On each side of a drone a boom crosses the wing's spar. This part joins the two, and the same part should serve left and right. That makes 40 a year.

Datum: where the axes cross.
- Two carbon boom tubes, 35 outside and 33 inside, start 56 ahead of the spar's axis and 56 behind it. A plumb 3 mm pin enters each tube from below, 17.5 from its end.
- The spar is a carbon tube of 22, swept 15 degrees from square to the boom and rising 1.3 degrees outboard.
- The wing shell round the joint has a bore of 35.2.
- Motor leads in a bundle of 10.2, and thinner ones, come from the wing and must get into both booms. Others pass on outboard.

A rotor pushes up with as much as 65 N, up to 433 from the spar, and a landing may put some 40 N m into the boom. Damp air, carbon on both sides.

Both joints are round and bonded, so they want true diameters and an even glue gap. I turn the cross from 6061-T6 tube, mill it, and anodise it against the carbon.

It is 35 across between the booms, with a spigot of 32.9 x 35 at each end. A 30 mm bore runs right through for the leads. The thinnest ring is then the spigot, with 1.45 mm of wall. At the pin's holes it has about 950 mm³: 40 N m makes 42 MPa, which is low for this alloy.

The spar passes through a 22.1 bore at 15 degrees. Slots of 26 x 14, centred 37 mm ahead of the spar and behind it, let the 10.2 bundle in. They go through both sides, so leads can also leave outboard.

The cross leans 1.3 degrees with the spar while the pins stand plumb, so their holes sit 0.36 off the middle. They are drilled through both walls, and the same piece turned over fits the other wing.

CAD program (build123d, mm):

```python
"""Boom cross. Joins the two boom tubes to the spar, and lets the leads into them."""

import math
from build123d import *

SWEEP = 15
DIHEDRAL = 1.3
INNER_SPAR = (22, 20.1, 24, 417)
BOOM_D = 35
SPIGOT_D = 32.9
SPIGOT_L = 35
SPIGOT_CHAMFER = 0.6
BOOM_PIN = (3, 4)
BOOM_PIN_AT = SPIGOT_L / 2
CROSS_L, CROSS_BORE, CROSS_WINDOW = 112, 30, (37, 26, 14)  # window: from the spar, length, height
STANDING = (Align.CENTER, Align.CENTER, Align.MIN)
ADD = Mode.ADD
CUT = Mode.SUBTRACT


def sin(degrees):
    return math.sin(math.radians(degrees))


def cos(degrees):
    return math.cos(math.radians(degrees))


def facing(origin, way):
    return Plane(origin, z_dir=way).location


CROSS_PIN_Y = CROSS_L / 2 + BOOM_PIN_AT
CROSS_PIN_X = -round((SPIGOT_D + CROSS_BORE) / 4 * sin(DIHEDRAL), 2)  # the cross leans with the spar, and its pins stand plumb


def round_on(places, d, start, end, mode=ADD):
    """A boss or a bore along the z of each place."""
    with Locations(*(place * Pos(0, 0, start) for place in places)):
        Cylinder(d / 2, end - start, align=STANDING, mode=mode)


def turned(points, axis=Axis.Z):
    """Revolves an outline of (radius, length) points about z or y."""
    with BuildSketch(Plane.XZ if axis == Axis.Z else Plane.XY) as outline:
        Polygon(*points, align=None)
    revolve(outline.sketch.face(), axis)


def spigot(shoulder, bore):
    """The outline of a spigot for a boom tube, from its shoulder to its bore."""
    end, r = shoulder + SPIGOT_L, SPIGOT_D / 2
    return [(BOOM_D / 2, shoulder), (r, shoulder), (r, end - SPIGOT_CHAMFER), (r - SPIGOT_CHAMFER, end), (bore / 2, end)]


def other_end(outline):
    return [(r, -y) for r, y in reversed(outline)]


end = spigot(CROSS_L / 2, CROSS_BORE)
with BuildPart() as cross:
    turned(other_end(end) + end, Axis.Y)
    round_on([facing((0, 0, 0), (cos(SWEEP), sin(SWEEP), 0))], INNER_SPAR[0] + 0.1, -BOOM_D, BOOM_D, CUT)
    with BuildSketch(Plane.YZ):
        with GridLocations(2 * CROSS_WINDOW[0], 0, 2, 1):
            SlotOverall(*CROSS_WINDOW[1:])
    extrude(amount=BOOM_D, both=True, mode=CUT)
    round_on([Pos(CROSS_PIN_X, way * CROSS_PIN_Y) for way in (1, -1)], BOOM_PIN[0], -BOOM_D, BOOM_D, CUT)

result = cross.part
```
